A coloured belt fills the waist of a humanoid robot, between a grey cap below and the torso above. It also has to hold the cap, and the skirt under it, down. Datum: neck axis, and the cap's flat top as z = 0.

- Cap: its flat top lies between x = ±152 and a central opening that reaches x = ±141.9, y from -152.9 to 88.9.
- Metal deck: top face at z = -12, with M4 nuts beneath at (±134, -75) and (±134, 20).
- Torso: lower edge at z = 27, 306 mm wide at y = 0 and about 298 mm near the front corners, y from -158 to 100.
- Frame parts rise through the middle: tabs with outer faces at y = -138 and 80, and 20 mm square columns at (±100, -108) and (±100, 52). Higher up, the ends of a fan's screws stand out of the rear tab to y = 82, and the belt is lowered past them.
- A 6 mm microphone listens forward through the front at z = 14.
- 1,000 a year; wiped clean.

The belt is clamp and cover in one, and an ABS moulding gives both.

Its outline is 298 × 254 mm, so its 2.5 mm wall lands on the cap's flat ring, and its top edge stays just inside the torso's edge, even beside the front corners. There the torso's sides draw in, and a belt 1 mm larger at the front and on each side would stand up to 0.7 mm proud. At 26.5 mm high it leaves 0.5 mm under the torso. The wall leans in by 0.5 mm, about one degree, to leave the mould.

Four sunk screw seats reach 11 mm below the wall, through the cap's opening, and end 1 mm above the deck. Their screws draw the feet down that last millimetre, which bends the belt's top a little and presses the belt onto the cap and the cap onto the skirt. With feet 1 mm longer, which meet the deck just as the wall meets the cap, the screws would clamp only the feet, and a skirt moulded slightly short would stay loose. The seats are 12.6 mm wide at the foot and clear the opening's edge by about 1.5 mm. Their 8.4 mm bores take an M4 button head.

The top has a 240 × 224 mm opening, which passes the frame's tabs with 3 mm to spare front and back, and the ends of the fan's screws with 1 mm. Seven 2 mm holes are drilled in the front, one in the middle for the microphone and six in a ring round it.

The model, in FreeCAD:

```python
"""Belt."""

import math

import FreeCAD as App
import Part
from FreeCAD import Vector

BACK = Vector(0, 1, 0)
UP = Vector(0, 0, 1)
SIDES = (-1, 1)
CLEAR = {3: 3.4, 4: 4.5, 5: 5.5, 6: 6.6}  # clearance holes, ISO 273
DECK_T, WAIST_DECK_Z = 3, 431
WAIST_TOP = WAIST_DECK_Z + DECK_T


def pairs(x, *ys):
    """Places to the left and the right of the middle."""
    return [(s * x, y) for y in ys for s in SIDES]


THIN = 2.5
CAP_Z = 437
CAP_H = 9
BELT_OUTLINE, BELT_OPENING, BELT_H = (149, 156, 98, 24), (120, 141, 83, 10), 26.5
BELT_SCREWS = pairs(134, -75, 20)
BELT_Z = CAP_Z + CAP_H
PORT_Z, PORT_D, PORT_R = 14, 2, 8  # microphone port in the belt
WELL_D, WELL_BORE = 12.6, 8.4  # sunk screw seats


def ring_of(r, count, start=0):
    return [(r * math.cos(math.radians(start + k * 360 / count)), r * math.sin(math.radians(start + k * 360 / count))) for k in range(count)]


def peg(d, z0, z1, taper=0.6):
    """A round of diameter d at z0 that grows by the draft angle toward z1."""
    h = z1 - z0
    return Part.makeCone(d / 2, d / 2 + h * math.tan(math.radians(taper)), h, Vector(0, 0, z0))


def plan(outline, inset=0, z=0):
    """A cover's outline, drawn in by inset."""
    half, front, back, corner = outline
    r = max(corner - inset, 2)
    x = half - inset - r
    y0, y1 = -front + inset + r, back - inset - r
    centres = [(x, y1), (-x, y1), (-x, y0), (x, y0)]
    arcs = [Part.makeCircle(r, Vector(cx, cy, z), UP, 90 * k, 90 * k + 90) for k, (cx, cy) in enumerate(centres)]
    edges = []
    for k, arc in enumerate(arcs):
        following = arcs[(k + 1) % 4]
        edges += [arc, Part.makeLine(arc.Vertexes[-1].Point, following.Vertexes[0].Point)]
    return Part.Wire(edges)


def stack(outline, *steps):
    """The solid through a cover's outline at each (inset, z)."""
    return Part.makeLoft([plan(outline, *step) for step in steps], True, True)


def holes(d, places, way=UP, deep=20):
    """Round cutters along way, centred on each place."""
    return [Part.makeCylinder(d / 2, deep, Vector(*place) - way * (deep / 2), way) for place in places]


def wells(places, height):
    """Sunk screw seats whose floors lie at the places: their outsides, and their bores with the screw's hole."""
    outside = peg(WELL_D, 0, height)
    hole = Part.makeCylinder(CLEAR[4] / 2, THIN + 2, Vector(0, 0, -1))
    bore = hole.fuse(Part.makeCone(WELL_BORE / 2, WELL_BORE / 2 + 0.7, 64, Vector(0, 0, THIN)))
    return [[solid.translated(Vector(*place)) for place in places] for solid in (outside, bore)]


BELT_LEAN = 0.5  # the belt's wall leans in by this much over its height
BELT_PULL = 1  # the seats end this far above the deck, so that their screws press the belt onto the cap
PORTS = [(x, -BELT_OUTLINE[1], PORT_Z + z) for x, z in [(0, 0), *ring_of(PORT_R, 6)]]


def belt_wells():
    z = WAIST_TOP + BELT_PULL - BELT_Z
    return wells([(x, y, z) for x, y in BELT_SCREWS], BELT_H - 1 - z)


def belt_moulding():
    seats, bores = belt_wells()
    shell = stack(BELT_OUTLINE, (0, 0), (BELT_LEAN, BELT_H)).cut(stack(BELT_OUTLINE, (THIN, -1), (THIN + BELT_LEAN, BELT_H - THIN)))
    opening = Part.Face(plan(BELT_OPENING)).extrude(UP * BELT_H)
    return shell.cut(opening).multiFuse(seats).removeSplitter().cut(bores)


belt = belt_moulding().cut(holes(PORT_D, PORTS, BACK, 10))

result = belt.removeSplitter()
Part.show(result)
```
